Until the customer fits a gauge, its port on the vacuum housing needs a stopper. It goes in and out by hand after the clamp nut is loosened.

Measured from the ledge where the stem must stop, z = 0:
- the ledge has a 16 mm opening to the vacuum;
- the bore above is 19.4;
- an O-ring, 18.5 inside with a 2.5 cord, grips the stem between z = 9 and 12;
- washer and nut, also bored 19.4, follow up to z = 37. The nut must rise 12 mm to leave its thread.

The port seals on a standard 19.05 gauge stem. Air pushes the stopper inward with 29 N. It sees vacuum at 10⁻⁶ mbar, room temperature and some oil vapour. Yearly need: 60.

The seal is made for a 19.05 stem, so the stopper copies that diameter. It is solid 304L bar: nothing to leak through, and no rust where the rubber grips. The stem is finished in one turning pass, which leaves no step under the ring.

The tip tapers by 0.7 per side over 2 mm. That brings it to 17.65, below the ring's 18.5, so it enters the rubber without cutting it. It is still wider than the 16 opening and lands on the ledge.

The whole piece is 57 long. A cap, 22 across and 2.5 thick, gives fingers an edge to pull on. Its underside is at 54.5, so 17.5 of stem is free above the nut. The nut can therefore rise the full 12 mm without reaching the cap.

The model, in CadQuery:

```python
"""Gauge plug."""

import cadquery as cq

EDGE = 0.7
STEM_D, STEM_CAP_D, STEM_CAP_T, STEM_TOP = 19.05, 22, 2.5, 69
STEM_STOP = 12


def gauge_plug_line():
    """From the tip up, with a lead-in for the seal."""
    stem, cap, top = STEM_D / 2, STEM_CAP_D / 2, STEM_TOP - STEM_STOP
    return [(stem - EDGE, 0), (stem, 2), (stem, top - STEM_CAP_T), (cap, top - STEM_CAP_T), (cap, top - EDGE), (cap - EDGE, top)]


section = [(0, 0)] + gauge_plug_line() + [(0, STEM_TOP - STEM_STOP)]

result = cq.Workplane("XZ").polyline(section).close().revolve(360, (0, 0), (0, 1))
```
